The body of a hand-held pump that fills pipettes by 3 kPa of suction. Heights are from the shoulder above its nose, offsets from its axis toward the thumb.

- Piston: 84 mm stroke; guides 20.2 mm, stem 20.5 mm, seal lips 21.3 mm free, working from 19 to 108 mm. Its 28 mm disc stops at 144 mm.
- Thumbwheel: 21.6 mm across, 9.6 mm wide; axle at 126.5 mm, offset 13 mm; journals 4.0 and 2.8 mm, loaded with 92 N together.
- Vent lever: 7.8 mm wide; 2.2 mm stubs spanning 10.1 mm, at 28 mm, offset 18 mm. Its conical rubber button closes at 9.4 mm, offset 15.6 mm. Its spring, 3.5 mm inside, seats at 72.5 mm, offset 12.4 mm. The lever opens by 6°, where the floor of its spring pocket, offset 25.2 mm when shut, lands on the barrel.
- Nose: takes a 14.6 x 9 mm rubber plug and a 20 x 1.5 mm collar thread, 14 mm long.
- Steam at 121 °C; ethanol.
- 100,000 a year.

Steam and ethanol point to polypropylene, and the lugs on one side of a long tube to injection moulding, parted lengthwise. The bore is 20.6 mm and parallel, so the lips are pressed in by the same 0.35 mm a side all along the stroke. The wall is 1.8 mm.

The wheel needs a window, whose edges would cut the lips when the piston goes in. A scoop 0.7 mm deep carries them past. It starts above the working stroke and runs out at the top, so that the core can draw.

Two ears carry the journals in 4.2 and 3.0 mm holes. The lever lies in a channel whose walls are 1.15 mm thick at the pivot, thin enough to spring over the stubs. The vent is a 2 mm hole at the bottom of a 4.2 mm counterbore; its sunken edge is the seat for the cone. A post centres the spring, and its end, offset 20.4 mm, stops the lever at 6°. The nose bore narrows from 14.0 to 13.6 mm and squeezes the plug.

The part in CadQuery (millimetres):

```python
"""Barrel."""

import math
import cadquery as cq

DRAFT = 1
CORE_TAPER = 0.2  # draft of the short round cores, a side
PLAY = 0.25  # running clearance between mouldings
BARREL_D, BARREL_L, SEAM = 24.2, 144, 0.05
BEAD_D, BEAD_H, BEAD_R = 29, 5.5, 2.3
BORE, FUNNEL_H, BORE_LEAD = 20.6, 3.5, 1  # parallel, as in a syringe
RELIEF_D, RELIEF_DEPTH, RELIEF_RAMP = 18.6, 0.7, 3  # a scoop in the bore keeps the seal off the window's edges
NOSE_D = 20
NOSE_L = 14
NOSE_BORE = 14
NOSE_LEAD = 0.6
WHEEL_X, WHEEL_Z = -13, 126.5
EAR_R, EAR_FLARE, EARS_W = 5, 10, 14
LUG_ROOT = 8  # ears, channel and bosses grow from this far off the axis
CHANNEL_Z, CHANNEL_L, CHANNEL_X, CHANNEL_W, CHANNEL_GAP, CHANNEL_END = 24, 56, -21.8, 11.2, 8.2, 1.6
CHANNEL_FOOT_R, CHANNEL_TOP_R = 4, 0.6
PIVOT_X, PIVOT_Z, PIVOT_D = -18, 28, 2.2
VENT_Z, BOSS_D, BOSS_X = 9.4, 5.8, -16.4
VENT_D, SEAT_D, SEAT_DEPTH = 2, 4.2, 0.8
POST_D, PAD_D, PAD_X = 2.6, 5, -12.4  # spring guide and lever stop
WHEEL_D = 21.6
RIM_W, PINION_W = 1.6, 6.4
PIN_TIP_D = 2.8
JOURNAL_D = 4
AXLE_PLAY = 0.2
WHEEL_W = 2 * RIM_W + PINION_W
LEVER_SWING = 6
SPRING_ARM = 44.5
POCKET_DEPTH = 7.2
SPRING_Z = PIVOT_Z + SPRING_ARM
SWING = math.radians(LEVER_SWING)
POST_X = PIVOT_X + ((SPRING_ARM + POST_D / 2) * math.sin(SWING) - POCKET_DEPTH) / math.cos(SWING)
PIVOT_HOLES = [(WHEEL_X, WHEEL_Z, JOURNAL_D + AXLE_PLAY, 1), (WHEEL_X, WHEEL_Z, PIN_TIP_D + AXLE_PLAY, -1),
               *((PIVOT_X, PIVOT_Z, PIVOT_D + PLAY, way) for way in (1, -1))]  # place, diameter, and the side in y


def side(x, z=0):
    """A sketch plane that faces -x at height z; its own x runs across the pump, its y upward."""
    return cq.Plane(origin=(x, 0, z), xDir=(0, -1, 0), normal=(-1, 0, 0))


def opening(x, z, width, height, depth):
    """A rectangular cutter that starts at x and widens with the draft towards -x."""
    growth = 2 * depth * math.tan(math.radians(DRAFT))
    return (
        cq.Workplane(side(x, z))
        .rect(width, height)
        .workplane(offset=depth)
        .rect(width + growth, height + growth)
        .loft(ruled=True)
    )


def turned(*points):
    """The solid that an outline of (radius, height) sweeps about z."""
    return cq.Workplane("XZ").polyline(points).close().revolve(360, (0, 0, 0), (0, 1, 0))


def bore_room():
    """The cylinder, with a funnel to the nose, a lead-in for the seal, and a scoop that ramps out below the window."""
    sill = WHEEL_Z - WHEEL_D / 2 - BORE_LEAD
    room = turned((0, 0), (NOSE_BORE / 2 - CORE_TAPER, 0), (BORE / 2, FUNNEL_H), (BORE / 2, BARREL_L - BEAD_H),
                  (BORE / 2 + BORE_LEAD, BARREL_L), (0, BARREL_L))
    scoop = turned((0, sill - RELIEF_RAMP), (RELIEF_D / 2 - BORE_LEAD, sill - RELIEF_RAMP), (RELIEF_D / 2, sill),
                   (RELIEF_D / 2, BARREL_L), (0, BARREL_L))
    return room.union(scoop.translate(((RELIEF_D - BORE) / 2 - RELIEF_DEPTH, 0, 0)))


def nose_room():
    """The seat for the rubber plug."""
    return turned((0, -NOSE_L), (NOSE_BORE / 2, -NOSE_L), (NOSE_BORE / 2 - CORE_TAPER, 0), (0, 0))


# lever channel, closed at the top
channel = (
    cq.Workplane(side(-LUG_ROOT, CHANNEL_Z + CHANNEL_L / 2))
    .rect(CHANNEL_W, CHANNEL_L)
    .extrude(-CHANNEL_X - LUG_ROOT, taper=DRAFT)
)
channel = channel.faces("<X").edges("<Z").fillet(CHANNEL_FOOT_R)
channel = channel.faces("<X").edges(">Z").fillet(CHANNEL_TOP_R)
channel = channel.cut(
    opening(-LUG_ROOT, CHANNEL_Z + CHANNEL_L / 2 - CHANNEL_END, CHANNEL_GAP, CHANNEL_L, BARREL_D)
)

# ears, as one block that the window divides
flare = math.radians(EAR_FLARE)
crown_x, crown_z = -EAR_R * math.sin(flare), EAR_R * math.cos(flare)
root_x = crown_x + WHEEL_D / 2 * math.cos(flare)
root_z = crown_z + WHEEL_D / 2 * math.sin(flare)
crown = (
    cq.Workplane("XZ", origin=(WHEEL_X, 0, WHEEL_Z))
    .moveTo(crown_x, crown_z)
    .threePointArc((-EAR_R, 0), (crown_x, -crown_z))
    .lineTo(root_x, -root_z)
    .lineTo(root_x, root_z)
    .close()
    .extrude(EARS_W, both=True)
)
ears = (
    cq.Workplane(side(-LUG_ROOT, WHEEL_Z))
    .rect(EARS_W, WHEEL_D)
    .extrude(WHEEL_D, taper=DRAFT)
    .intersect(crown)
)

# tube, threaded nose, top bead, and the mould's seam down both sides
tube = cq.Workplane("XY").circle(BARREL_D / 2).extrude(BARREL_L - BEAD_H)
nose = (
    cq.Workplane("XY", origin=(0, 0, -NOSE_L))
    .circle(NOSE_D / 2)
    .extrude(NOSE_L)
    .faces("<Z")
    .chamfer(NOSE_LEAD)
)
bead = (
    cq.Workplane("XY", origin=(0, 0, BARREL_L - BEAD_H))
    .circle(BEAD_D / 2)
    .extrude(BEAD_H)
    .edges("%CIRCLE")
    .fillet(BEAD_R)
)
seams = (
    cq.Workplane("XY")
    .pushPoints([(0, BARREL_D / 2 - SEAM), (0, SEAM - BARREL_D / 2)])
    .circle(2 * SEAM)
    .extrude(BARREL_L - BEAD_H - PLAY)
)
barrel = tube.union(channel).union(ears).union(nose).union(bead).union(seams)

# vent boss, spring pad and spring post
for d, x, z in (BOSS_D, BOSS_X, VENT_Z), (PAD_D, PAD_X, SPRING_Z), (POST_D, POST_X, SPRING_Z):
    barrel = barrel.union(
        cq.Workplane("YZ", origin=(x, 0, z)).circle(d / 2).extrude(-LUG_ROOT - x, taper=-DRAFT)
    )

barrel = barrel.cut(bore_room()).cut(nose_room())

# wheel window
barrel = barrel.cut(opening(0, WHEEL_Z, WHEEL_W + PLAY, WHEEL_D + 2 * PLAY, WHEEL_D))

# vent hole; its edge in the counterbore is the valve seat
barrel = (
    barrel.copyWorkplane(cq.Workplane(side(BOSS_X, VENT_Z)))
    .cboreHole(VENT_D, SEAT_D, SEAT_DEPTH, depth=-BOSS_X)
)

# holes for the wheel pin and the lever's stubs
for x, z, d, way in PIVOT_HOLES:
    barrel = barrel.cut(cq.Workplane("XZ", origin=(x, 0, z)).circle(d / 2).extrude(-way * EARS_W))

result = barrel
```
